Each of four filter cubes in a fluorescence microscope has its own LED. One part is to hold the four collector lenses and the LED board, and it rides with the cubes on a slide.

Heights are from the slide's top face, x from the middle of the row, depth back from the plane of the cubes' entry faces. The cubes' optical axes are at x = ±17 and ±51, 19.3 mm up. Users draw the cubes out along x, so nothing may touch that plane.

The lenses are 18 mm in diameter and 4 thick, flat behind, with 12 mm focal length; the light should leave them roughly parallel. The board is 136 x 24 mm, centred on the optical axes, with its LEDs facing the cubes. It has 3.4 mm holes at x = ±63, 13.3 mm up. The slide offers M3 threads at x = ±34, 6.85 mm deep from the plane. Stray light between channels spoils the images. Volume: 400 a year.

Four lenses in line with four LEDs suggest one straight bar with four bores. I saw it from 12.7 x 31.75 mm 6061-T6 bar, 136 mm long like the board, and mill the bores. The bar's height backs the whole board, whose top edge is 31.3 mm up.

Its front face stands 0.5 mm behind the cubes. The lens seats are 4 mm deep, so the lenses end flush with that face and the cubes can be drawn past.

The 12.7 mm thickness suits the lens. From its flat back to the board there are 8.7 mm of air, and the glass counts for 4/1.5 = 2.7 mm, together 11.4 mm against a focal length of 12.

Behind the seats the bores are 14 mm, which leaves 20 mm of metal between channels; black anodising cuts reflections. The two long screws go down through the full height at x = ±34, midway between lenses. M3 threads in the back hold the board.

The sawn blank alone can't take the lenses or the board, pass light or be screwed down. So the program cuts four 14 mm bores right through at x = ±17 and ±51, 19.3 mm up, each with a seat 18.26 mm across and 4 mm deep in the front face; two 3.4 mm holes down through the full height at x = ±34, in the middle of the thickness; and two M3 threads 5.4 mm deep in the back at x = ±63, 13.3 mm up. Their 2.5 mm drill goes 6.9 mm deep, which leaves 5.8 mm of metal in front.

CAD program (CadQuery, mm):

```python
"""LED bar: it holds the four collector lenses and the LED board.

z = 0 is the slide's top face and x = 0 the middle of the row. y = 0 is the middle of
the thickness, 6.85 mm behind the plane of the cubes' entry faces; the cubes are toward +y.
"""

import cadquery as cq

CUBE_PITCH = 34
LED_BAR = (4 * CUBE_PITCH, 12.7, 31.75)
LENSES = [(CUBE_PITCH * (k - 1.5), 19.3) for k in range(4)]  # x, z
LENS_BORE, LENS_SEAT, SEAT_DEPTH = 14, 18.26, 4
SLIDE_SCREWS, SCREW_HOLE = [(-CUBE_PITCH, 0), (CUBE_PITCH, 0)], 3.4  # x, y
BOARD_SCREWS = [(-63, 13.3), (63, 13.3)]  # x, z
TAP_DRILL, TAP, TAP_DEPTH, DRILL_DEPTH = 2.5, 3, 5.4, 6.9  # M3, drawn at its outer diameter

result = (
    cq.Workplane("XY").box(*LED_BAR, centered=(True, True, False))
    # Lens bores, with their seats in the front face
    .faces(">Y").workplane(origin=(0, 0, 0)).pushPoints(LENSES).cboreHole(LENS_BORE, LENS_SEAT, SEAT_DEPTH)
    # Holes for the long screws into the slide
    .faces(">Z").workplane(origin=(0, 0, 0)).pushPoints(SLIDE_SCREWS).hole(SCREW_HOLE)
    # Threads for the board in the back
    .faces("<Y").workplane(origin=(0, 0, 0)).pushPoints(BOARD_SCREWS).cboreHole(TAP_DRILL, TAP, TAP_DEPTH, DRILL_DEPTH)
)
```
